Design the tyre for a skid-steered mower that works on banks of 30° among thorns and stubble. It must never go flat.

**Datum:** the wheel's middle plane and axis. The axle runs 183 mm above ground.

**Rim:** two dished steel halves, bolted together from both sides. Their barrel widens outward from 279 to 282 mm diameter. Their lips reach 304 mm diameter and stand 72 mm apart there. Nothing else holds the tyre.

**Room:** the frame's side plate is 74 mm inboard of the middle plane; allow 100 mm outboard.

**Loads:** 564 N when two wheels carry the machine, up to 83 N m of driving or braking torque, and sideways scrubbing in every turn. Top speed is 4.8 km/h.

We fit 1,600 a year.

Thorns rule out air, and at 4.8 km/h a solid tyre is acceptable. I mould it in natural rubber; 1,600 a year justify a mould.

Only the rim can transmit the 83 N m, so the rubber is made about 1 mm smaller in radius than the barrel and 1 mm wider per side than the lips. Bolting the halves together squeezes it, and friction drives it. A bead wraps each lip.

A solid ring this thick would cure slowly at its core. Fifty flutes, 8 mm wide, therefore run straight across the bore. They stop at 148 mm radius, 4 mm inside the lips' edge, for the rim to shut them against dirt. The barrel stretches the tyre outward by about 1 mm, so the lips cover them by about 3 mm once fitted; flutes up to 151 mm would come level with that edge and let dirt in. The ribs between them keep the full width and carry the tread.

The tyre is 366 mm across and 80 mm wide. Ten hooked lugs on each side, staggered by half a pitch, grip on the slope.

The part in CadQuery (millimetres):

```python
"""Tyre. The origin is the wheel's middle, and z runs along the axle."""

import cadquery as cq

TYRE_R = 183
LUGS = 10  # on each side of the tread
TYRE_LINE = [(137.6, 0), (138, 16), (139.8, 32), (143, 36.4), (152.5, 37), (153, 40, 1), (156, 40, 1), (157, 39), (162, 39, 3), (166, 33, 10), (172, 17, 40), (173.4, 2.6), (178, 1.4)]  # solid, with a bead round the rim's lip
FLUTES, FLUTE_W, FLUTE_TOP = 50, 8, 148  # across its bore, shut by the rim's lips even when the barrel has stretched it by 1: they let it cure through, and ribs of full width carry the tread
LUG_LINE = [(-9, 44), (11, 44), (13, 24, 16), (27, 7, 16), (48, 5, 4), (48, -8, 5), (10, -8, 12), (-10, 10, 20)]  # along the tread, and across it
LUG_CROWN = [(TYRE_R, 0), (TYRE_R - 2, 18, 40), (173, 39, 3), (163, 39.5)]


def outline(*corners):
    """A polygon; a corner's third number is its radius."""
    points = [c[:2] for c in corners]
    sketch = cq.Sketch().polygon([*points, points[0]])
    for corner in corners:
        if len(corner) > 2:
            nearest = cq.selectors.NearestToPointSelector((*corner[:2], 0))
            sketch = sketch.reset().vertices(nearest).fillet(corner[2])
    return sketch.reset()


def turned(*profile):
    """Revolves a profile of (radius, z) about an upright axis."""
    return cq.Workplane("XZ").placeSketch(outline(*profile)).revolve(360, (0, 0, 0), (0, 1, 0))


def mirrored_in_z(line):
    return [*line, *[(c[0], -c[1], *c[2:]) for c in reversed(line) if c[1]]]


def make_tyre():
    crown = turned(*mirrored_in_z([*LUG_CROWN, (160, 30)]))
    lugs = []
    for side in (-1, 1):
        lug = (
            cq.Workplane("YZ", origin=(TYRE_R + 2, 0, 0))
            .placeSketch(outline(*[(u, side * w, *r) for u, w, *r in LUG_LINE]))
            .extrude(-40)
            .intersect(crown)
        )
        for k in range(LUGS):
            lugs += lug.rotate((0, 0, 0), (0, 0, 1), 360 / LUGS * (k + (side + 1) / 4)).vals()
    flutes = (
        cq.Workplane("XY")
        .polarArray(FLUTE_TOP - 15, 0, 360, FLUTES)
        .slot2D(30, FLUTE_W)
        .extrude(45, both=True)
    )
    return turned(*mirrored_in_z(TYRE_LINE)).cut(flutes).union(cq.Workplane("XY").newObject(lugs))


result = make_tyre()
```
